Design the arm that carries a robot's rear castor behind its frame; 50 a year.

The datum is the frame's flat rear face, from which the arm stands out level. Angle brackets hold it there with M6 screws: two into its top, 12.5 mm either side of the centreline, and one into each side at mid-height, all 12.5 mm from the frame.

The castor's plate bolts underneath with four M6 screws, 36 and 84 mm from the frame and 12.5 mm either side of the centreline. The castor's M8 stem comes up through the plate at 60 mm and stands 7 mm above it. An end cap, 18 mm long, fixes to the free end with two M6 screws on the same 25 mm pitch, reaching 10.4 mm in. Arm and cap must end within 135 mm of the frame.

The wheel pushes up with 59 N, 86 mm out; allow three times that for bumps.

Every fixing lies on a 25 mm pitch, which suits a 25 x 50 T-slot extrusion laid flat. Its slots take the bracket and castor nuts without a drilled hole. The bump load is 180 N × 86 mm = 15 N m at the frame, light work for a 6063 section of this size.

I saw it to 102 mm. The outer castor nuts, 14 mm long, end at 91 mm, so 11 mm of slot remains beyond them, and with the cap the tail ends at 120 mm.

Two operations follow. The two core holes at the free end are tapped M6, 16 mm deep, for the cap. A blind hole, 8.5 mm wide and 10 mm deep, goes into the underside at 60 mm, because the castor's stem would otherwise hit the solid strip between the slots before the plate seats. The rail is then anodised clear.

The model, in FreeCAD:

```python
"""Tail rail, drawn on end: z runs out from the frame's rear face at z = 0, and +y is up. SWIVEL_X is measured from the middle of the frame, which is 300 mm long."""

import math

import FreeCAD as App
import Part
from FreeCAD import Vector

SWIVEL_X = 210
CELL = 25
SLOT_W, LIP, SLOT_ROOM, SLOT_SIDE = 6.5, 2.2, 14.4, 1.7
CORE, CORE_HOLE, RAIL_WEB, RAIL_R, RAIL_BLEND = 8.6, 5, 1.8, 1.5, 0.4
GROOVES, GROOVE_W, GROOVE_H = (5.5, 9.2), 0.8, 0.3  # alignment lines beside each slot
FRAME = 300
TAIL_L = 102
END_TAP = 16
STEM_HOLE, STEM_HOLE_DEPTH = 8.5, 10  # room for the castor's stem in the tail


def cells(count):
    return [(k - (count - 1) / 2) * CELL for k in range(count)]


def both_sides(half):
    """An outline from its right half, mirrored about the y axis."""
    return [*half, *((-x, y, r) for x, y, r in reversed(half))]


def sketch_of(corners):
    """A face from its corners, each given as x, y and corner radius."""
    points = [Vector(x, y, 0) for x, y, r in corners]
    ends, arcs = [], []
    for i, p in enumerate(points):
        radius = corners[i][2]
        if not radius:
            ends.append((p, p))
            arcs.append(None)
            continue
        u = (points[i - 1] - p).normalize()
        v = (points[(i + 1) % len(points)] - p).normalize()
        half_angle = u.getAngle(v) / 2
        setback = radius / math.tan(half_angle)
        start, end = p + u * setback, p + v * setback
        middle = p + (u + v).normalize() * (radius / math.sin(half_angle) - radius)
        ends.append((start, end))
        arcs.append(Part.Arc(start, middle, end).toShape())
    edges = []
    for i, arc in enumerate(arcs):
        edges.append(Part.LineSegment(ends[i - 1][1], ends[i][0]).toShape())
        if arc:
            edges.append(arc)
    return Part.Face(Part.Wire(edges))


def rail_section(count):
    """The rail's outline and the void between its cells, as two faces."""
    face, core, room = CELL / 2, CORE / 2, SLOT_ROOM / 2
    knee = face - LIP - SLOT_SIDE
    floor = room - (knee - core)
    neck = face - room - RAIL_WEB

    # one side of a cell, from right to left: grooves, slot, grooves
    half = []
    for x in reversed(GROOVES):
        half += [(x + GROOVE_W / 2, face, 0), (x, face - GROOVE_H, 0), (x - GROOVE_W / 2, face, 0)]
    slot = [(SLOT_W / 2, face), (SLOT_W / 2, face - LIP), (room, face - LIP), (room, knee), (floor, core)]
    half += [(x, y, RAIL_BLEND) for x, y in slot]
    side = both_sides(half)

    def mouth(cell_x, turn):
        rotation = App.Rotation(Vector(0, 0, 1), turn)
        placed = [(rotation.multVec(Vector(x, y, 0)), r) for x, y, r in side]
        return [(p.x + cell_x, p.y, r) for p, r in placed]

    xs = cells(count)
    end = count * CELL / 2
    outline = []
    for x in reversed(xs):
        outline += mouth(x, 0)
    outline.append((-end, face, RAIL_R))
    outline += mouth(xs[0], 90)
    outline.append((-end, -face, RAIL_R))
    for x in xs:
        outline += mouth(x, 180)
    outline.append((end, -face, RAIL_R))
    outline += mouth(xs[-1], -90)
    outline.append((end, face, RAIL_R))

    quarter = [(face - core, floor), (neck, floor + face - core - neck), (neck, face - LIP)]
    right = [*((x, -y) for x, y in reversed(quarter)), *quarter]
    void = both_sides([(x, y, RAIL_BLEND) for x, y in right])
    return sketch_of(outline), sketch_of(void)


outline, void = rail_section(2)
rail = outline.extrude(Vector(0, 0, TAIL_L))
rail = rail.cut(void.extrude(Vector(0, 0, TAIL_L)))
for x in cells(2):
    rail = rail.cut(Part.makeCylinder(CORE_HOLE / 2, TAIL_L, Vector(x, 0, 0)))
    rail = rail.cut(Part.makeCylinder(6 / 2, END_TAP, Vector(x, 0, TAIL_L - END_TAP)))
rail = rail.cut(Part.makeCylinder(STEM_HOLE / 2, STEM_HOLE_DEPTH, Vector(0, -CELL / 2, SWIVEL_X - FRAME / 2), Vector(0, 1, 0)))

result = rail
Part.show(result)
```
